People near the robot should see its state from any side, as a thin lit line round the tool flange. The lamps sit on a circuit board inside; your part brings their light out and fills the seam.

Measure from the closing face of the flange unit, downward. The seam is a step 1.5 mm deep, from 75.8 mm diameter to the outside at 80 mm. Four lamps stand on a 42 mm circle, 90° apart, on a board 15.4 mm down; leave at least 1.5 mm over the board for them. From the room inside, four radial ways 4 mm wide lead to the seam, in line with the lamps and as deep as the step.

There is no load, but the ring is wiped with cleaning cloths and sits in a splash zone. We build 500 a year.

The light has to climb from the board, turn through a right angle and run out to the rim. One piece of clear acrylic can do all three, with no joints to lose light at. Moulded in a polished die it needs no polishing afterwards, which four deep pegs would make slow by hand.

The rim is a ring from 76 to 80 mm, 1.4 mm thick, so it beds in the step with 0.1 mm to spare. Clear silicone under and over the ring, all round, fills that gap and keeps splashes out of the ways and off the board; none may get into the cones described below. Over each lamp stands a peg 13.4 mm long, ending about 2 mm above the board. It tapers from 2.6 to 2 mm diameter, about 1.3° a side, and so leaves the mould.

At the head of each peg a small cone is sunk into the back face, 1 mm deep with 45° sides. Acrylic reflects fully beyond about 42°, so the cone turns the light sideways without a coating, as long as air stays in it. The cone throws it all round, though, and loses what leans more than 3° toward its axis. A tongue 3 mm wide carries only what sets out within about 48° each side of its line, roughly a quarter of the rest, through the 4 mm way to the ring, and the lamps must be bright enough for that.

A plain rim wouldn't light up all round. Most of the light meets the rim within 42° of square and would leave opposite each tongue, over about 3 + 2 × 2 × tan 42° = 7 mm of every 63 mm, so people would see four spots and no line. The rim therefore has a polished V notch in its outer face opposite each tongue, 3 mm wide and 1.5 mm deep with 45° sides, which sends the light both ways along the ring. Between the notches the die's outer wall is matt, not polished, and the matt face lets the light out on the way. Left bare, the notch would pass all that leans more than 3° toward its middle, (48 − 3) / 96 = 47% of the light, and more when wet. So its sides are silvered with a lacquer made for acrylic, and it is filled flush with epoxy, which leaves the cloth no edge to catch on. That puts four dark marks 3 mm wide in the line. Beside them it is brighter: light that leans outward by an angle a misses the notch if it leaves the tongue within 2 × tan a of its edge. Over 48° that averages 1 mm of the tongue's 3 mm, so about a third of the light still leaves within some 2 mm of the marks. The notch also throws some of what leans more than 18° toward its middle back into the tongue, at 45° a strip 1 mm wide. Over 48° that averages 0.3 mm of the 3 mm, a tenth of the light, so rather more than half runs along the ring. How even the line is between the marks must be seen on a milled sample, bedded in its silicone, before the die is cut.

The part in CadQuery (millimetres):

```python
"""Light ring. A light guide, lying on its back: a peg over each lamp, a mirror cone, a tongue out to the ring, and a notch that turns the light along it."""

import cadquery as cq

SMALL_D = 80
BOARD = 1.6
FLANGE_BODY = 27
FLANGE_NOSE = 7
FLANGE_FLOOR = 13
LIGHT_RING = (76, 1.5)
TOOL_SPACER = 4
LAMP_CIRCLE = 42
LIGHT_NOTCH = 1.5  # depth; with sides at 45 degrees it is twice as wide
FLANGE_H = FLANGE_BODY + FLANGE_NOSE


def cones(bottom_r, top_r, height):
    """A cone over each lamp."""
    cone = cq.Solid.makeCone(bottom_r, top_r, height)
    return cq.Workplane("XY").polarArray(LAMP_CIRCLE / 2, 0, 360, 4).eachpoint(lambda loc: cone.moved(loc))


thickness, reach = LIGHT_RING[1] - 0.1, FLANGE_H - FLANGE_FLOOR - TOOL_SPACER - BOARD - 2
tongue_from, tongue_to = LAMP_CIRCLE / 2 - 1.5, (LIGHT_RING[0] + 1) / 2

tongues = (
    cq.Workplane("XY")
    .polarArray((tongue_from + tongue_to) / 2, 0, 360, 4)
    .rect(tongue_to - tongue_from, 3)
    .extrude(thickness)
)
# V notches, silvered and filled; the outer face is matt between them
notches = (
    cq.Workplane("XY")
    .polarArray(SMALL_D / 2, 0, 360, 4)
    .polygon(4, 2 * LIGHT_NOTCH)
    .extrude(3 * thickness / 2, both=True)
)

ring = (
    cq.Workplane("XY")
    .circle(SMALL_D / 2)
    .circle(LIGHT_RING[0] / 2)
    .extrude(thickness)
    .union(tongues)
)
for peg in cones(1.3, 1, reach).vals():
    ring = ring.union(cq.Workplane(obj=peg))
for mirror in cones(1.1, 0.1, 1).vals():
    ring = ring.cut(cq.Workplane(obj=mirror))

result = ring.cut(notches)
```
